Above the control valve of a hydraulic motor we need a part that does three jobs: it holds the valve sleeve down, limits the valve's lift, and carries the screw that sets the spring.

Take the top of the sleeve as datum. The sleeve's flange is 26 mm across. On it rests a spring seat, 22 mm across with a 2 mm rim, which must be free to rise 2 mm and no more. The spring on it is 14 mm outside and reaches up into an M20 x 1.5 setting screw.

The surrounding casting has an M30 x 1.5 thread and ends 14 mm above the datum. A copper ring, 30 x 36 x 2, lies on that face and has to be centred. A lock nut on the setting screw clamps the ring, so nothing else may touch the nut's underside at 16 mm.

At full lift the valve pushes on its stop with at most 145 mm² x 2.5 MPa + 8.7 mm² x 40 MPa = 0.71 kN. Oil here is at case pressure, up to 5 bar. 3,000 a year.

All three jobs lie on one axis, so the part is a short threaded bush, M30 x 1.5 outside and M20 x 1.5 inside. Loads are small, and free-cutting steel turns quickly and threads cleanly. It is blackened.

A recess in the foot, 23 mm wide and 4 mm deep, clears the 22 mm spring seat. The rim around it presses on the sleeve's flange. The seat's rim is 2 mm thick, so it rises exactly 2 mm before it meets the recess floor. The contact ring outside the M20 thread is 66 mm², and 0.71 kN gives 11 MPa.

The bush is 15.5 mm long. It stands 1.5 mm above the casting, which centres the 2 mm copper ring, and stays 0.5 mm below the lock nut, so the nut's full force goes into the seal. Above the recess 11.5 mm is left for the setting screw's thread.

A slot 2.5 mm wide and deep across the top lets it be driven home, since a hexagon would not fit under the nut.

The model, in CadQuery:

```python
"""Spring housing. z runs up from the underside of the casting; the top of the sleeve, the datum, lies at z = 37."""

import cadquery as cq

DRIVER_SLOT = (2.5, 2.5)
CONTROL_HEIGHT = 53
CONTROL_SEAT = CONTROL_HEIGHT - 2
SLEEVE_TOP = 37
SPOOL_LIFT = 2
SEAT_Z = SLEEVE_TOP
SEAT_D = 22
SEAT_THICK = 2
GLAND_THREAD, GLAND_TOP = 30, CONTROL_SEAT + 1.5  # it stands proud and centres the sealing ring
SETTER_THREAD = 20

GLAND_FOOT, GLAND_ROOM, GLAND_STOP = SLEEVE_TOP, SEAT_D + 1, SEAT_Z + SEAT_THICK + SPOOL_LIFT

gland = (
    cq.Workplane("XY", origin=(0, 0, GLAND_FOOT))
    .circle(GLAND_THREAD / 2)
    .extrude(GLAND_TOP - GLAND_FOOT)
    .faces("<Z")
    .chamfer(1.2)
    .faces(">Z")
    .workplane()
    .rect(2 * GLAND_THREAD, DRIVER_SLOT[0])
    .cutBlind(-DRIVER_SLOT[1])
    .faces("<Z")
    .workplane()
    .cboreHole(SETTER_THREAD, GLAND_ROOM, GLAND_STOP - GLAND_FOOT)
)

result = gland
```
